Design the endless track for one side of an underwater cleaning robot that drives on pool floors and walls. It runs round two equal toothed wheels whose axles are 203 mm apart and 86 mm above the ground. Each wheel has 70 teeth and carries the track at a radius of 76.9 mm. Measured outward from the wheel's inner face, the teeth span 1.5 to 29.5 mm. A groove follows from 29.5 to 36.5 mm, open down to a radius of 68.5 mm, and can be used for guidance. Its outer wall is a snap-on cover of 76 mm radius, which the owner can take off. A fixed plate stands 1 mm inside the wheel's inner face. Between the wheels, inside the loop, stands a fixed panel: it reaches 67 mm above and below the axles, and 75 mm from 37.5 mm outward. Only the front wheel is driven; the track turns the rear one, with a pull of 16 N in steady work and 41 N at stall. There is no tensioner, and the owner fits the track by hand. Expect chlorine, salt and sun. 40,000 a year.

Grip on wet tile and fitting by hand both call for rubber. EPDM stands chlorine and sun, and the loop is cured endless round a toothed core, so there is no joint to fail.

The band is 42 mm wide and 3 mm thick; 41 N at stall makes 0.33 MPa. Inside are 128 teeth at 7 mm pitch, to suit the wheels. Each ends in a lug 8 mm high and 6 mm wide, which runs in the 7 mm groove with half a millimetre either side and keeps the track on. The lugs' sides slope to lead them in.

Outside, 64 ribs stand 6 mm above the band and bring the tread to the 86 mm radius that the axle height asks for. They slope away at the outer edge.

The top run is moulded with an arch of about 10 mm. It adds only 1.3 mm of length, too little for the lugs to pass the wheels' covers, which they overlap by 7 mm. So the owner takes the covers off first and slips the track on sideways, without a tensioner. The bottom run is pulled 6 mm away from the axles by hand, so that its lugs pass the panel; the slack allows that. Stretch at stall needs a test.

The part in CadQuery (millimetres):

```python
"""Track.

The origin lies midway between the axles, at their height, in the robot's middle: x runs along the track, y up and z outward.
The wheels' inner faces, from which the brief measures, are at z = 149.5.
"""

import math
import cadquery as cq

AXLE_Y = 101.5
TRACK_IN, TRACK_OUT = 150, 192
BAND_IN, PITCH_R, BAND_OUT, RIB_TIP, TOOTH_TIP, LUG_TIP = 77, 78, 80, 86, 74.8, 69
TRACK_TEETH = 128
ARCH = 11
WHEEL_FLANGE = 151
WHEEL_OUT = 179
LUG_PLAY = 0.5  # either side of the track's lugs, which run between a wheel's end and its cover
COVER_BACK = 186


def tan(degrees):
    return math.tan(math.radians(degrees))


def polar(r, degrees):
    return r * math.cos(math.radians(degrees)), r * math.sin(math.radians(degrees))


def between(*outlines):
    """A drafted body through (z, corners) outlines."""
    wires = [cq.Wire.makePolygon([cq.Vector(x, y, z) for x, y in corners], close=True) for z, corners in outlines]
    return cq.Solid.makeLoft(wires, True)


def track_path(s):
    """Point and outward normal at s along the track's pitch line, from the middle of the bottom run."""
    wrap, arch = math.pi - math.radians(ARCH), AXLE_Y / math.sin(math.radians(ARCH)) + PITCH_R
    s = (s + TRACK_LENGTH / 2) % TRACK_LENGTH - TRACK_LENGTH / 2
    way, s = math.copysign(1, s), abs(s)
    if s <= AXLE_Y:
        return cq.Vector(way * s, -PITCH_R, 0), cq.Vector(0, -1, 0)
    if s <= AXLE_Y + wrap * PITCH_R:
        a = (s - AXLE_Y) / PITCH_R
        normal = cq.Vector(way * math.sin(a), -math.cos(a), 0)
        return cq.Vector(way * AXLE_Y, 0, 0) + normal * PITCH_R, normal
    a = (TRACK_LENGTH / 2 - s) / arch
    normal = cq.Vector(way * math.sin(a), math.cos(a), 0)
    return cq.Vector(0, -AXLE_Y / tan(ARCH), 0) + normal * arch, normal


TRACK_LENGTH = 2 * (AXLE_Y + (math.pi - math.radians(ARCH)) * PITCH_R + math.radians(ARCH) * (AXLE_Y / math.sin(math.radians(ARCH)) + PITCH_R))


def track_loop(r):
    dy, dz = polar(r, 90 - ARCH)
    top = AXLE_Y * tan(ARCH / 2) + r
    return (
        cq.Workplane("XY", origin=(0, 0, TRACK_IN))
        .moveTo(-AXLE_Y, -r)
        .lineTo(AXLE_Y, -r)
        .threePointArc((AXLE_Y + r, 0), (AXLE_Y + dy, dz))
        .threePointArc((0, top), (-AXLE_Y - dy, dz))
        .threePointArc((-AXLE_Y - r, 0), (-AXLE_Y, -r))
        .close()
    )


def track_places(every):
    spots = [track_path((k + 0.5) * TRACK_LENGTH / TRACK_TEETH) for k in range(0, TRACK_TEETH, every)]
    return [cq.Location(p, cq.Vector(0, 0, 1), math.degrees(math.atan2(n.y, n.x))) for p, n in spots]


def along_track(body, every):
    return cq.Workplane("XY").newObject([body.moved(place) for place in track_places(every)])


root, tip, back = BAND_OUT - PITCH_R - 0.5, RIB_TIP - PITCH_R, BAND_IN - PITCH_R + 0.5
rib = lambda high, half: [(root, -3.6), (high, -half), (high, half), (root, 3.6)]
tooth = lambda r: [(back, -1.85), (back, 1.85), (r - PITCH_R, 1), (r - PITCH_R, -1)]
lug_in, lug_out = WHEEL_OUT + LUG_PLAY, COVER_BACK - LUG_PLAY

track = track_loop(BAND_OUT).extrude(TRACK_OUT - TRACK_IN).cut(track_loop(BAND_IN).extrude(TRACK_OUT - TRACK_IN))

# tread ribs, sloped at the outer edge
tread_rib = between((TRACK_IN, rib(tip, 1.3)), (TRACK_OUT - 3, rib(tip, 1.3)), (TRACK_OUT, rib(tip - 3.5, 2.5)))
track = track.union(along_track(tread_rib, 2))

# driving teeth, each ending in a guide lug whose sides lead it into the groove
driving_tooth = between(
    (WHEEL_FLANGE + 0.4, tooth(TOOTH_TIP)),
    (lug_in, tooth(TOOTH_TIP)),
    (lug_in + 1, tooth(LUG_TIP)),
    (lug_out - 1, tooth(LUG_TIP)),
    (lug_out, tooth(TOOTH_TIP)),
)
track = track.union(along_track(driving_tooth, 1))

result = track
```
